- Job: plain bearing for the pins on which a welding gun's actuator swings. One part serves all four places.
- Pins: hardened and ground, 24.95 mm.
- Two places are in straps 14 mm thick, with a fixed plate 2 mm beyond the strap's outer face.
- The other two share a rod eye 28 mm wide, one from each side. Grease arrives through the pin at the eye's middle.
- Straps and eye are bored to suit.
- Load: 4.1 kN on each in every weld, 5.5 kN at most.
- Motion: 17 degrees in the straps, 42 degrees in the eye, to and fro.
- The faces beside it rub lightly and must not wear the aluminium.
- 600 a year.

Slow swinging under load, greased now and then, is work for phosphor bronze. Each bush is turned from cored bar, with seat and bore in one chucking.

The body is 13.5 mm long. In a 14 mm strap it stays just below the inner face. In the eye two of them leave a 1 mm gap in the middle, through which the grease from the pin reaches both.

A flange, 38 mm across and 1.8 thick, fills the 2 mm beside the strap with 0.2 to spare, so bronze takes the rubbing. With the flange counted, 4.1 kN gives about 12 MPa on the pin.

The outside is 30.06 mm for a press fit in 30 mm. The bore is made 25.04 mm and closes to about 25.00 as the bush goes in.

The model, in FreeCAD:

```python
"""Pin bush."""

import FreeCAD as App
import Part
from FreeCAD import Vector

PRESS = 0.06
CLOSE_IN = 0.04                         # a bush is bored this much over, and closes as it is pressed in
PIN_D, PIN_BUSH_D, PIN_BUSH_L, PIN_FLANGE = 25, 30, 13.5, (38, 1.8)


def half_section(*corners):
    """The half section of a turned piece: corners (diameter, z) or (diameter, z, chamfer)."""
    spots, points = [Vector(c[0] / 2, 0, c[1]) for c in corners], []
    for k, c in enumerate(corners):
        beside = spots[k - 1], spots[(k + 1) % len(spots)]
        points += [spots[k] + (s - spots[k]).normalize() * c[2] for s in beside] if len(c) > 2 else [spots[k]]
    return Part.Face(Part.makePolygon(points + [points[0]]))


bore = PIN_D
outside = PIN_BUSH_D
length = PIN_BUSH_L
flange = PIN_FLANGE

bush = half_section((bore + CLOSE_IN, -length, 0.5), (outside + PRESS, -length, 0.5), (outside + PRESS, 0), (flange[0], 0), flange, (bore + CLOSE_IN, flange[1], 0.5)).revolve(Vector(0, 0, 0), Vector(0, 0, 1), 360)

result = bush
Part.show(result)
```
